- Holds the upper bearing of an upright ball screw in a lift.
- Datum: the screw's axis, and the shoulder where its top journal begins (z = 0, up).
- Journal: 10 mm across, 11 long. Bearing: 10 x 26 x 8, resting on the shoulder.
- A slotted rail 35 mm wide passes overhead. Its underside is at z = 20 and its slot runs along x, 12.5 mm behind the screw's axis. M6 slot nuts fit anywhere along it.
- The screw turns at up to 1,800 rpm. Its lower end takes all the thrust; this end is only kept on its axis.
- The block is screwed to its rail from below; the two are then lowered over the screw's end.
- Clean indoor air. 3 a year.

The lift's thrust never reaches this end, so the block only has to keep the bearing on the screw's axis and fill the 20 mm up to the rail. A sawn piece of 6061-T6 flat bar does both, with the bearing seat bored on the mill.

The seat is 26 H7 (26.00 to 26.02 mm), a sliding fit, and 9 mm deep. The bearing lies flush with the underside, which leaves 1 mm free above its outer ring. Above the seat a 22 mm bore leaves a 2 mm shoulder, which keeps the bearing from climbing off the journal. The last 3 mm of the journal stand free above the bearing and never reach the rail.

A press fit 8 mm deep would be wrong for this end: it would catch the bearing between the screw's shoulder and the block's, with no end float. The steel screw is about 440 mm long between its bearings and grows 0.1 mm when it runs 20 degrees warmer than the frame, which would load the bearing endways. In the sliding seat the outer ring rises with the screw, and the 1 mm above it is ten times that growth. A bearing that slides would drop out of the block on its way down, so it goes onto the journal first and the block is lowered over it.

The block is 70 mm wide and 50 deep. It ends flush with the rail's back and reaches 20 mm in front of the axis, which leaves 7 mm of wall before the seat. Two M6 screws, 50 mm apart under the slot, pass right through. Their clearance holes let the block settle on the screw's axis before they are tightened.

The model, in build123d:

```python
"""Screw top block."""

import math
from typing import NamedTuple
from build123d import *

CLEAR = {2.5: 2.9, 3: 3.4, 4: 4.5, 5: 5.5, 6: 6.6, 8: 9}
SUNK_HEAD = 2.24
SLIDE, END_FLOAT = 0.01, 1  # onto the diameter of a ring that slides, the middle of H7; free height above that ring


class Profile(NamedTuple):
    """Slotted aluminium profile."""
    cell: float
    slot: float
    lip: float
    wide: float
    deep: float
    web: float
    thread: float  # that the core takes
    seat: float  # depth of a counterbore


P35 = Profile(35, 8.2, 2.5, 17, 10, 1.6, 8, 13)
BRIDGE_Y = (57.5, 297.5)
COLUMN_Y = (BRIDGE_Y[0] + P35.cell, BRIDGE_Y[1] - P35.cell)
SCREW_Y = 250
TOP_BLOCK, TOP_BEARING, TOP_BLOCK_SCREWS = (35, 230, 280, 20), (10, 26, 8), (-25, 25)
UP = Vector(0, 0, 1)


class Bore(NamedTuple):
    """A drilled hole: its mouth, its way, the drill and its full depth, the thread and its depth, the countersink."""
    at: Vector
    along: Vector
    d: float
    depth: float
    tap: float = 0
    tap_depth: float = 0
    sink: float = 0
    reamed: bool = False
    flat: bool = False  # a counterbore

    pitch = property(lambda h: round(h.tap - h.d, 2))

    def seen_from(self, place):
        return self._replace(at=point(place, self.at), along=way(place, self.along))


def point(place, *at):
    return (place * Pos(Vector(*at))).position


def way(place, *along):
    return point(place, *along) - place.position


def frame(at, z_dir, x_dir=None):
    return Location(Plane(Vector(at), x_dir=x_dir, z_dir=Vector(z_dir)))


def clear(at, along, m, depth, sunk=None):
    """Clearance for a screw; sunk: how far a countersunk head lies under the face."""
    return Bore(Vector(at), Vector(along), CLEAR[m], depth, sink=0 if sunk is None else SUNK_HEAD * m + 2 * sunk)


def drill(holes):
    """Takes the holes out of the part that is being built."""
    cutters = []
    for h in holes:
        r, mouth = h.d / 2, (h.tap or h.d) / 2
        steps = [(h.sink / 2 + 0.5, -0.5), (mouth, h.sink / 2 - mouth)] if h.sink else [(mouth, -0.5 * (mouth > 1))]
        steps += [(mouth, h.tap_depth), (r, h.tap_depth)] if h.tap else []
        cutters.append(frame(h.at, h.along) * Solid.revolve(half_section([(0, steps[0][1]), *steps, (r, h.depth), (0, h.depth + 0.6 * r * (not h.flat))]), 360, Axis.Z))
    add(cutters, mode=Mode.SUBTRACT)


def chamfered(corners):
    """A closed outline of (a, b) or (a, b, chamfer) corners, as plain points."""
    points = []
    for k, (a, b, *cut) in enumerate(corners):
        for c, d, *_ in (corners[k - 1], corners[(k + 1) % len(corners)])[:2 if cut else 1]:
            share = cut[0] / math.dist((a, b), (c, d)) if cut else 0
            points.append((a + (c - a) * share, b + (d - b) * share))
    return points


def half_section(corners):
    """The face that a turned piece is revolved from; corners are radius, z and chamfer."""
    return Face(Wire.make_polygon([(r, 0, z) for r, z in chamfered(corners)]))


def block(x0, x1, y0, y1, z0, z1):
    return Solid.make_box(abs(x1 - x0), abs(y1 - y0), abs(z1 - z0), Plane((min(x0, x1), min(y0, y1), min(z0, z1))))


def seat_for(bearing):
    """The bore in which an outer ring slides: H7."""
    return bearing[1] + SLIDE


def top_block_holes():
    return [clear((x, COLUMN_Y[1] - SCREW_Y, 0), UP, 6, TOP_BLOCK[3] + 1) for x in TOP_BLOCK_SCREWS]


(half, front, back, thick), outside, depth = TOP_BLOCK, seat_for(TOP_BEARING), TOP_BEARING[2] + END_FLOAT
with BuildPart() as piece:
    add(block(-half, half, front - SCREW_Y, back - SCREW_Y, 0, thick))
    revolve(half_section([(0, 0), (outside / 2 + 0.4, 0), (outside / 2, 0.4), (outside / 2, depth), (outside / 2 - 2, depth), (outside / 2 - 2, thick), (0, thick)]), Axis.Z, mode=Mode.SUBTRACT)
    drill(top_block_holes())

result = piece.part
```
